Behind the piezo rings of a small ultrasonic transducer sits a counterweight. It spreads the bolt's clamping force over the rings and gives them something to push against.

- The rings are 11 mm outside, 5 mm in the bore, and 8 mm long as a stack. They are brittle, so the pressure must be even.
- An M4 x 20 bolt with a 7 mm head passes through weight and rings. It must enter the titanium front part by 6 to 8 mm.
- An insulating sleeve of 4.95 mm outside diameter surrounds the bolt and reaches into the weight.
- Drive: 100 kHz, 4 W. As much of the motion as possible should go to the front.
- Nothing may stand out beyond the rings' outside.
- 60 a year, one per transducer.

Motion goes to the lighter side, so the weight should be denser than the titanium in front. Stainless steel 303 has about 8.0 g/cm³ against 4.5, does not rust, and turns well from bar in one clamping.

The bolt limits the length. With 20 mm of bolt and 8 mm of rings, the weight may be 4 to 6 mm long. It is 5 mm, which leaves 7 mm of thread in the front part.

The outside is 11 mm, like the rings. The bore is 5.1 mm, which clears the sleeve and still leaves the bolt's head a seat about 1 mm wide all round. The face towards the rings keeps its full width of 75 mm² with no chamfer, so that it presses on almost the whole ring. Only the rear outer edge is broken, by 0.5 mm. The piece weighs 3 g.

The part in CadQuery (millimetres):

```python
"""Back mass."""

import cadquery as cq

BARREL_D = 11
BACK_MASS_L = 5
PIEZO_BORE = 5


def turned(profile):
    """Revolves a profile of (radius, place along the axis)."""
    return cq.Workplane("XZ").polyline(profile).close().revolve(360, (0, 0, 0), (0, 1, 0))


def make_back_mass():
    inside, r = PIEZO_BORE / 2 + 0.05, BARREL_D / 2
    return turned([(inside, 0), (r, 0), (r, BACK_MASS_L - 0.5), (r - 0.5, BACK_MASS_L), (inside, BACK_MASS_L)])


result = make_back_mass()
```
